This body is the lower part of a pocket case for a 20 × 105 mm steel capsule, with at most 1.5 mm of play, or a 19 × 12 × 72 mm wallet. Heights are from its foot.

The cap's flat rim, 36 mm across, lands at 109.5 mm. Its 29.1 mm bore narrows at 45° from 116.9 mm to a ceiling at 118.7 mm. Its inward right-hand ridge (pitch 2.5 mm, 45° flanks, 0.25 mm crest at 27.1 mm diameter) crosses +X at 111.05 mm.

The cap's diamonds run on down the body: 12 round, 3.5 mm high, 1.9 mm pyramids on a 34.4 mm root, cropped at 36 mm, one centred 15° from +X at the foot.

Keys pull the cap upward with 50 N, 16.5 mm off the axis. Cars reach 60 °C. Limit: 46 g, which is 60 g for the whole case less 14 g for cap and lanyard. We need 300 a year, without tooling.

Without tooling, this is a filament print, in PETG because PLA softens near 60 °C. It stands foot down; the 45° thread flanks and the diamonds need no support. Solid, it would weigh over 80 g, so it has two 0.45 mm walls and 15% infill, with ten solid 0.2 mm layers at floor and shoulder. That is about 22 cm³ in the barrel and 7 cm³ in floor, shoulder and neck: 29 × 1.27 = 37 g. A third wall would use up the margin.

The wallet's diagonal is 22.5 mm, so the bore is 23 mm. Four ribs leave 20.8 mm clear for the capsule, and the wallet's corners pass between them. The floor lies 106 mm below the cap's ceiling, for 1 mm of end play.

The neck is 26.5 mm across with a 1.75 mm wall: 50/136 + 825/790 = 1.4 MPa under the pull. Its ridge is 1 mm deep, which gives 0.3 mm of radial play and 0.7 mm of overlap. The neck ends 0.4 mm below the ceiling, so the rim lands first. A plain pilot above the ridge and ramped ridge ends help the cap to start square.

CAD program (CadQuery, mm):

```python
"""Body."""

import math
import cadquery as cq

CASE_R, CASE_H, CAP_H = 18, 122.5, 13
SEAM = CASE_H - CAP_H
END_BEVEL, SEAM_BEVEL = 1, 0.3
DIAMONDS, ROW, KNURL_DEPTH = 12, 3.5, 0.8
DIAMOND_RISE = 1.9  # height of the uncropped pyramid
ROOT_R = CASE_R - KNURL_DEPTH
NECK_R, PITCH, THREAD_DEPTH, TURNS = 13.25, 2.5, 1, 2.4  # thread 28.5 x 2.5 with 45 degree flanks
NECK_H, NECK_BEVEL, TIP_GAP = 8.8, 0.5, 0.4  # the neck runs on past its thread as a plain pilot
NECK_START = 1.4
RAMP = 45  # degrees over which a ridge's end rises out of its wall
SINK = 0.05  # each ridge is rooted this far in its wall
CEILING = NECK_H + TIP_GAP
CAPSULE_R, CAPSULE_L, SIDE_PLAY, END_PLAY = 10, 105, 0.4, 1
BORE_R, RIBS, RIB_R, RIB_LEAD = 11.5, 4, 2, 6  # the ribs taper away at the mouth
FLOOR = SEAM + CEILING - CAPSULE_L - END_PLAY


def turned(points):
    """The solid of revolution about Z with this (radius, height) profile."""
    return cq.Workplane("XZ").polyline(points).close().revolve(360, (0, 0), (0, 1))


def knurled(height, lower_bevel, upper_bevel):
    """The knurled outside, from the case's foot up to height."""
    half = 180 / DIAMONDS
    left, right = (
        (ROOT_R * math.cos(math.radians(a)), ROOT_R * math.sin(math.radians(a)), 0)
        for a in (-half, half)
    )
    low, high, apex = (ROOT_R, 0, -ROW / 2), (ROOT_R, 0, ROW / 2), (ROOT_R + DIAMOND_RISE, 0, 0)
    rows = [(i * ROW / 2, (i + 1) * half) for i in range(-1, math.ceil(2 * height / ROW) + 2)]

    def facets(places, corner, point):
        pair = [
            cq.Face.makeFromWires(cq.Wire.makePolygon([cq.Vector(*p) for p in (side, corner, point)], close=True))
            for side in (left, right)
        ]
        return [
            face.moved(cq.Location((0, 0, z), (0, 0, 1), angle + 2 * half * k))
            for z, angle in places
            for k in range(DIAMONDS)
            for face in pair
        ]

    pyramids = facets(rows, low, apex) + facets(rows, high, apex)
    ends = facets(rows[:1], low, (0, 0, -ROW)) + facets(rows[-1:], high, (0, 0, ROW))
    diamonds = cq.Solid.makeSolid(cq.Shell.makeShell(pyramids + ends))

    # the pyramids' points are cropped by the outside diameter
    blank = turned([
        (0, 0), (CASE_R - lower_bevel, 0), (CASE_R, lower_bevel),
        (CASE_R, height - upper_bevel), (CASE_R - upper_bevel, height), (0, height),
    ])
    return blank.intersect(cq.Workplane(obj=diamonds))


def thread_ridge(root_r, start):
    """A right-hand outward ridge with ramped ends; its helix passes +X at the height 0."""
    crest = PITCH / 4 - THREAD_DEPTH / 2
    foot, half = crest + THREAD_DEPTH + SINK, 180 * TURNS - RAMP

    def screwed(angle):
        return cq.Location((0, 0, PITCH * angle / 360), (0, 0, 1), angle)

    tooth = cq.Wire.makePolygon(
        [
            cq.Vector(root_r - SINK, 0, -foot),
            cq.Vector(root_r + THREAD_DEPTH, 0, -crest),
            cq.Vector(root_r + THREAD_DEPTH, 0, crest),
            cq.Vector(root_r - SINK, 0, foot),
        ],
        close=True,
    )
    helix = cq.Wire.makeHelix(PITCH, PITCH * half / 360, root_r)
    arc = cq.Workplane("XZ").add(tooth).toPending().sweep(helix, isFrenet=True).val()
    lengths = [arc, arc.moved(screwed(half))]
    for end, turn in ((0, -RAMP), (2 * half, RAMP)):
        sections = [
            tooth.moved(screwed(end + turn * k / 4) * cq.Location((-(THREAD_DEPTH + SINK) * k / 4, 0, 0)))
            for k in range(5)
        ]
        lengths.append(cq.Solid.makeLoft(sections))
    place = screwed(360 * start / PITCH + RAMP)
    return cq.Workplane("XY").newObject([length.moved(place) for length in lengths])


def chamber():
    """The room for the capsule."""
    top = SEAM + NECK_H
    rib = turned([(0, 0), (RIB_R, 0), (RIB_R, top - RIB_LEAD), (0, top)]).val()
    ribs = (
        cq.Workplane("XY")
        .polarArray(CAPSULE_R + SIDE_PLAY + RIB_R, 180 / RIBS, 360, RIBS)
        .eachpoint(lambda loc: rib.moved(loc))
    )
    room = turned([
        (0, FLOOR), (BORE_R - END_BEVEL, FLOOR), (BORE_R, FLOOR + END_BEVEL),
        (BORE_R, top - SEAM_BEVEL), (BORE_R + SEAM_BEVEL, top), (0, top),
    ])
    return room.cut(ribs)


neck = turned([
    (0, 0), (NECK_R + NECK_BEVEL, 0), (NECK_R, NECK_BEVEL),
    (NECK_R, NECK_H - NECK_BEVEL), (NECK_R - NECK_BEVEL, NECK_H), (0, NECK_H),
]).union(thread_ridge(NECK_R, NECK_START))

result = (
    knurled(SEAM, END_BEVEL, SEAM_BEVEL)
    .union(neck.translate((0, 0, SEAM)))
    .cut(chamber())
)
```
